- Joins a vacuum gauge to its port and carries everything above. Heights are from the seal face, on the port's axis.
- Port: DN 16 ISO-KF, 30 mm outside, 3 mm rim, 15° back taper, recess 17.2 × 2.5 mm.
- Gas tube, dropped in from above: lower end 4.95 mm across, from 4.5 to 6.5 mm; then 5.5 mm across up to 26.6 mm. It may touch only at its lower end.
- Baffle disc, 11.88 × 0.61 mm, its lower face level with the recess floor.
- Sensor casing: 22 mm outside, 20 mm bore, lower end at 26 mm.
- Plastic housing: grips a 13 mm neck from 14.5 mm up, and reaches under the casing's seat up to 24.4 mm.
- Load: 50 N sideways at 96 mm.
- Vacuum inside; air, nitrogen, argon, oxygen.
- 5,000 a year.

Everything here is round and on one axis, so it is turned from 316L bar, which welds well and suits the gases. The port fixes the first 5 mm. Above it the 13 mm neck, bored 5.8 mm, bends at 50 × 90/207 = 22 MPa.

That bore leaves 0.15 mm round the tube. Only the last 2 mm narrow to 5 mm, which gives the tube a shoulder to stand on at 6.5 mm and an end that can be welded from the inlet side. The 10 mm inlet opens the way to that weld, and a 12 mm step at its mouth takes the baffle.

At the top a 22 mm disc, 1.5 mm thick, carries the casing. A spigot of 19.95 × 1 mm centres it, with a 0.3 mm chamfer as a lead-in. The disc's underside, at 24.5 mm, gives the housing something to hook under.

CAD program (build123d, mm):

```python
"""Flange."""

from math import radians, tan
from build123d import *

KF_D, KF_RIM, KF_TAPER, RECESS_D, RECESS_H = 30, 3, 15, 17.2, 2.5
NECK_D, NECK_FILLET, EDGE = 13, 0.5, 0.3
NECK_Z = KF_RIM + (KF_D - NECK_D) / 2 * tan(radians(KF_TAPER))
DISC_Z, CASING_Z, SPIGOT_Z = 24.5, 26, 27  # base disc under the sensor casing
INLET_D, SEAT_D, SEAT_L, NECK_BORE, TUBE_Z, FIT = 10, 5, 2, 5.8, 4.5, 0.05
BAFFLE_SEAT_D = 12
BAFFLE_T = 0.61
CASING_D = 22
CASING_BORE = 20
UP = (Align.CENTER, Align.CENTER, Align.MIN)

spigot_r = (CASING_BORE - FIT) / 2
with BuildPart() as flange:
    with BuildSketch(Plane.XZ) as profile:
        Polygon((RECESS_D / 2, 0), (KF_D / 2, 0), (KF_D / 2, KF_RIM), (NECK_D / 2, NECK_Z), (NECK_D / 2, DISC_Z),
                (CASING_D / 2, DISC_Z), (CASING_D / 2, CASING_Z), (spigot_r, CASING_Z), (spigot_r, SPIGOT_Z),
                (SEAT_D / 2, SPIGOT_Z), (SEAT_D / 2, RECESS_H), (RECESS_D / 2, RECESS_H), align=None)
        chamfer(profile.vertices().group_by(Axis.X)[-1], EDGE)
        chamfer(profile.vertices().group_by(Axis.Y)[-1].sort_by(Axis.X)[-1], EDGE)
        fillet(profile.vertices().sort_by_distance((NECK_D / 2, NECK_Z))[0], NECK_FILLET)
    revolve()
    with Locations((0, 0, TUBE_Z + SEAT_L)):
        Cylinder(NECK_BORE / 2, SPIGOT_Z, align=UP, mode=Mode.SUBTRACT)
    Cylinder(BAFFLE_SEAT_D / 2, RECESS_H + BAFFLE_T, align=UP, mode=Mode.SUBTRACT)
    Cylinder(INLET_D / 2, TUBE_Z, align=UP, mode=Mode.SUBTRACT)

result = flange.part
```
